Over the transformer gate of an outdoor substation the wall is open between the gate's head and the roof beam, and this part must close it against rain and a wind pressure of 0.5 kN/m². Measured from the top of the 1470 mm wide gate opening, the head reaches 60 mm up, the beam starts at 445 mm and ends at 625 mm, and posts 100 mm wide stand at both sides, all with their outer faces in one plane; the gate's seal lies on that plane up to 15 mm above the opening, and the roof's drip edge hangs about 20 mm in front of it, down to 599 mm. One is needed per substation, 40 a year.

The frame already offers a flat border on all four sides, so a flat sheet laid on its face is enough: 1500 x 580 mm, laser-cut from 2 mm S235, welded on and painted with the frame.

The free field is 385 mm high. Wind bends it with 0.0005 x 385² / 8 = 9.3 N·mm per millimetre of width, or 14 MPa in 2 mm sheet, so it needs neither folds nor ribs.

The lower edge lies 25 mm above the opening. That laps the head by 35 mm and stays 10 mm clear of the gate's seal, which would otherwise have to climb a 2 mm step. The upper edge, at 605 mm, reaches about 6 mm above the lower edge of the roof's drip, so water falls in front of the joint. At the sides the sheet laps each post by 15 mm.

CAD program (CadQuery, mm):

```python
"""Gate transom."""

import cadquery as cq

EAVE = 2995
RAIL = 140
FLOOR = RAIL
GATE_W = 1470
GATE_H = 2230
LEAF_LAP = 15
LEAF_SKIN = 2


def transom(w, h):
    """The sheet from the top of a leaf to the eave; z = 0 is the top of the opening."""
    bottom, top = LEAF_LAP + 10, EAVE - 20 - FLOOR - h
    return cq.Workplane("XY", origin=(0, -LEAF_SKIN, bottom)).box(
        w + 2 * LEAF_LAP, LEAF_SKIN, top - bottom, centered=(True, False, False)
    )


result = transom(GATE_W, GATE_H)
```
